The owner of this pond light changes the lamp by hand, so the lamp needs a carrier that lifts out with it. Datum: the lamp's face, forward positive.

The lamp is an MR16. Its rim is 50 to 50.8 mm across and 2.5 mm thick, and the body behind it is up to 47.4 mm. It must click in and come out with no tool.

The carrier drops into a housing with a 65.5 mm bore. Six ribs there, reaching in to 59 mm diameter, support it at -12.5. A window's spigot, 61.6 to 63.8 mm across, comes to rest on the carrier at -10.5, and water, at 0.2 bar over the 67.3 mm seal, adds up to 71 N there. The spigot is hollow as far as -6. In front of that the window's bore narrows from 57.2 mm to 56.8 mm, closed by the pane at +2.8.

It runs warm, in trapped air, near a lamp at about 65 °C. 50,000 a year.

Two jobs meet here: a snap for the lamp and a hard stop for the window. Polycarbonate suits both, being tough, stiff and safe at 65 °C.

A 2 mm flange, 64.8 mm across, lies on the six ribs, and the window lands on it almost straight above them. The load therefore bypasses the lamp.

The lamp's rim sits in a 50.9 mm bore on a ledge. Three hooks reach 0.7 mm over a 50 mm rim, with 0.3 mm of play so that they can snap home. Each is about 1.3 mm thick at its root and free over about 10.8 mm. Bending clear strains it by 1.5 x 1.3 x 0.7 / 10.8² = 1.2%, or 1.8% for a 50.8 mm rim.

The wall is cut away round each hook. The hook can flex outward there, and a straight core can form its underside, so the mould needs no slides. The largest rim has only 0.1 mm of play, so the bore needs watching in production.

CAD program (CadQuery, mm):

```python
"""Lamp ring. The lamp's rim lies on a ledge, under three hooks that flex in notches."""

import cadquery as cq

BLEND = 0.8
DRAFT = 1
PLAY = 0.2
WEB = 1.5
MOUTH_R = 32.8
RING_FOOT = -10.5
RING_UNDER = -12.5
RING_R = 28.3
RING_BORE = 25.45
RING_TOP = 1.5
LEDGE_R, NOTCH_W, HOOK_W, HOOK_T, HOOK_R, HOOK_TOP = 23.9, 9, 6.2, 1.1, 24.3, 2.5
RAMP_R, RING_LEAD = 26.15, 0.7  # lead a rim of 50 to 50.8 in
HOOK_Z = 0.3  # play that lets the hooks snap over the lamp's rim
LAMP_RIM = 2.5


def section(*points):
    """A half section of (radius, z) points, revolved about z."""
    return cq.Workplane("XZ").polyline(points).close().revolve(360, (0, 0, 0), (0, 1, 0))


hook_lanes = (
    cq.Workplane("XY", origin=(0, 0, RING_UNDER))
    .polarArray(RING_BORE, 0, 360, 3)
    .rect(NOTCH_W, HOOK_W)
    .extrude(HOOK_TOP - RING_UNDER, taper=DRAFT)
)

seat, root = -LAMP_RIM, RING_BORE + PLAY
hooks = section(
    (root, RING_UNDER),
    (root + HOOK_T + PLAY, RING_UNDER),
    (RING_BORE + HOOK_T, HOOK_TOP),
    (RAMP_R, HOOK_TOP),
    (HOOK_R, HOOK_Z + 0.3),
    (HOOK_R, HOOK_Z),
    (RING_BORE, HOOK_Z),
).intersect(hook_lanes)

notches = (
    cq.Workplane("XY", origin=(0, 0, RING_FOOT))
    .polarArray(RING_BORE, 0, 360, 3)
    .rect(NOTCH_W, NOTCH_W)
    .extrude(HOOK_TOP - RING_FOOT, taper=-DRAFT)
)

ring = (
    section(
        (RING_BORE + 0.05, RING_TOP - RING_LEAD),
        (RING_BORE + RING_LEAD, RING_TOP),
        (RING_R - 0.1, RING_TOP),
        (RING_R + 0.1, RING_FOOT),
        (MOUTH_R - 2 * PLAY, RING_FOOT),
        (MOUTH_R - 2 * PLAY, RING_UNDER),
        (root, RING_UNDER),
        (RING_BORE, seat - WEB),
        (LEDGE_R, seat - WEB),
        (LEDGE_R, seat),
        (RING_BORE, seat),
    )
    .edges("%CIRCLE")
    .filter(lambda e: abs(e.radius() - (RING_R + 0.1)) < 1e-3)
    .fillet(BLEND)
    .cut(notches)
    .union(hooks)
)

result = ring
```
